- Under a robot arm's turntable, this piece clamps the slewing bearing to the turntable's spindle and brings in the drive.
- Datum: slewing axis, heights in mm above the floor.
- Bearing: inner ring 40 mm bore and 48 mm outside, lower face at z = 100.
- Spindle: ends inside that ring at z = 101.6, with six M4 threads on a 31 mm circle, 9 mm deep or more.
- Gear: steel, 45 mm bore, z = 90 to 98. It must slip at 21 N m on a bought corrugated ring, 43 mm inside, 45 mm outside and 6.8 mm wide.
- A fixed slip ring, 20 mm across, stands in the middle.
- Nothing may hang below z = 90.
- Tilting moment across the clamped joint: 92 N m peak.
- Sealed room, light grease. One per robot, 200 a year.

Everything here is round and must run true, so the hub is turned from 7075-T6, with the screw holes drilled in a jig.

A 48 mm flange presses on the bearing's inner ring from below. The short spigot above it, 39.98 mm, centres in the ring and stops 0.1 mm short of the spindle, so the screws clamp the ring and not the spindle's end. At 92 N m the worst screw carries about 4 × 92 / (6 × 0.031) = 2,000 N.

The corrugated ring lies in a 43 mm groove between the flange and a 44.8 mm lip. The lip keeps the ring in place and lets the gear's 45 mm bore pass over it. Hard anodising guards the groove if the ring slips.

A 39 mm recess, 4.5 mm deep, hides the screw heads above z = 90, and 7 mm of metal remains under them. The 22 mm bore clears the slip ring by 1 mm all round.

The model, in FreeCAD:

```python
"""Turret hub."""

import math
import FreeCAD as App
import Part
from FreeCAD import Vector

CLEARANCE = {2: 2.4, 2.5: 2.9, 3: 3.4, 4: 4.5, 5: 5.5, 6: 6.6}
LEAD_IN = 0.4
BASE_TOP = 112
TURRET_PCD = 31
TURRET_HUB = (90, [(44.8, 91), (43, 98), (48, 100), (39.98, 101.5)], [(39, 94.5), (22, 101.5)])


def half_section(steps):
    """The corners (radius, z) of a turned piece, with a lead-in on every convex edge that has room for it."""
    start, outside, bore = steps
    sides = []
    for side in (outside, bore):
        ends = [start] + [z for _, z in side]
        sides.append([(d / 2, z) for k, (d, _) in enumerate(side) for z in ends[k:k + 2]])
    corners, points = sides[0] + sides[1][::-1], []
    for a, b, c in zip(corners[-1:] + corners, corners, corners[1:] + corners[:1]):
        convex = (b[0] - a[0]) * (c[1] - b[1]) > (b[1] - a[1]) * (c[0] - b[0])
        if convex and min(math.dist(a, b), math.dist(b, c)) > 2 * LEAD_IN:
            points += [tuple(q + (p - q) * LEAD_IN / math.dist(end, b) for p, q in zip(end, b)) for end in (a, c)]
        else:
            points.append(b)
    return points


def turned(steps):
    points = [Vector(r, 0, z) for r, z in half_section(steps)]
    section = Part.Face(Part.makePolygon(points + points[:1]))
    return section.revolve(Vector(0, 0, 0), Vector(0, 0, 1), 360)


hub = turned(TURRET_HUB)
holes = []
for k in range(6):
    angle = math.radians(30 + 60 * k)
    centre = Vector(TURRET_PCD / 2 * math.cos(angle), TURRET_PCD / 2 * math.sin(angle), 0)
    holes.append(Part.makeCylinder(CLEARANCE[4] / 2, BASE_TOP, centre))
hub = hub.cut(holes)

result = hub
Part.show(result)
```
